Two of these lift small trays off the floor on the front of a mobile robot; design one. The lift's carriage has a flat vertical front, and its two M3 threads for this part lie one above the other, 53 and 65 mm above the floor with the lift right down. The flat face runs from 47 to 71 mm.

A tray is 70 mm deep, weighs up to 1 kg and stands on feet that leave 15 mm of height. The lift may stop 3 mm early, so stay below 12 mm when fully down, including a 1 mm rubber pad on top. Keep at least 5 mm off the floor. The pair stands 70 mm apart in a 110 mm opening, and the robot may arrive a few millimetres off line. Assume that one of the two takes the whole tray. Four a year.

Between 5 mm off the floor and 12 mm there is room for a thin strip and its pad. I bend an L from 3 mm 5052-H32 sheet. Its underside runs at 6 mm, and its top with the pad is at 10 mm.

The strip is 20 mm wide, so the pair spans 90 mm and has 10 mm to spare on each side. The tine is 80 mm long, enough for the tray's 70 mm beyond the bend. Its last 20 mm taper to 12 mm, with rounded corners, to find the opening.

With 10 N at 40 mm, the moment is 400 N mm. The weakest place is the lower screw hole, where 16.6 mm of width remains: about 16 MPa, against a yield near 190 MPa. The upper screw then pulls with only some 20 N.

The bend has a 4 mm inside radius, which this alloy takes without cracking. Laser cutting and one bend make the whole part, and tumbling takes off the sharp edges.

The part in CadQuery (millimetres):

```python
"""Fork. z = 0 is the tine's underside, 6 mm above the floor with the lift right down; y = 0 is the carriage's flat front."""

import cadquery as cq

CLEAR = {2: 2.4, 2.5: 2.9, 3: 3.4, 4: 4.5, 5: 5.5}  # clearance holes by thread
PLATE_T = 3
BASE_Z = 6
CHEEK_Z = 47
FORK_BEAM_Z = (CHEEK_Z, 71)
FORK_W = 20
FORK_L = 80
FORK_TIP = 12
FORK_BOLTS = (53, 65)
FORK_H = FORK_BEAM_Z[1] - BASE_Z
FORK_HEEL = 7
FORK_SHANK_R = 3


def fork_tine():
    """A tine's plan, from the heel's bend to its tip."""
    flank = [(FORK_W / 2, FORK_HEEL), (FORK_W / 2, FORK_L - FORK_W), (FORK_TIP / 2, FORK_L)]
    outline = [*flank, *[(-x, y) for x, y in reversed(flank)], flank[0]]
    return cq.Sketch().polygon(outline).vertices(">Y").fillet(4).reset()


tine = cq.Workplane("XY").placeSketch(fork_tine()).extrude(PLATE_T)

heel = (
    cq.Workplane("XZ", origin=(0, FORK_HEEL, 0))
    .moveTo(0, PLATE_T / 2)
    .rect(FORK_W, PLATE_T)
    .revolve(90, (0, FORK_HEEL, 0), (-1, FORK_HEEL, 0))
)

shank = (
    cq.Workplane("XZ", origin=(0, PLATE_T, 0))
    .moveTo(0, (FORK_HEEL + FORK_H) / 2)
    .rect(FORK_W, FORK_H - FORK_HEEL)
    .extrude(PLATE_T)
    .edges("|Y")
    .edges(">Z")
    .fillet(FORK_SHANK_R)
    .pushPoints([(0, z - BASE_Z) for z in FORK_BOLTS])
    .circle(CLEAR[3] / 2)
    .cutBlind(PLATE_T)
)

result = tine.union(heel).union(shank)
```
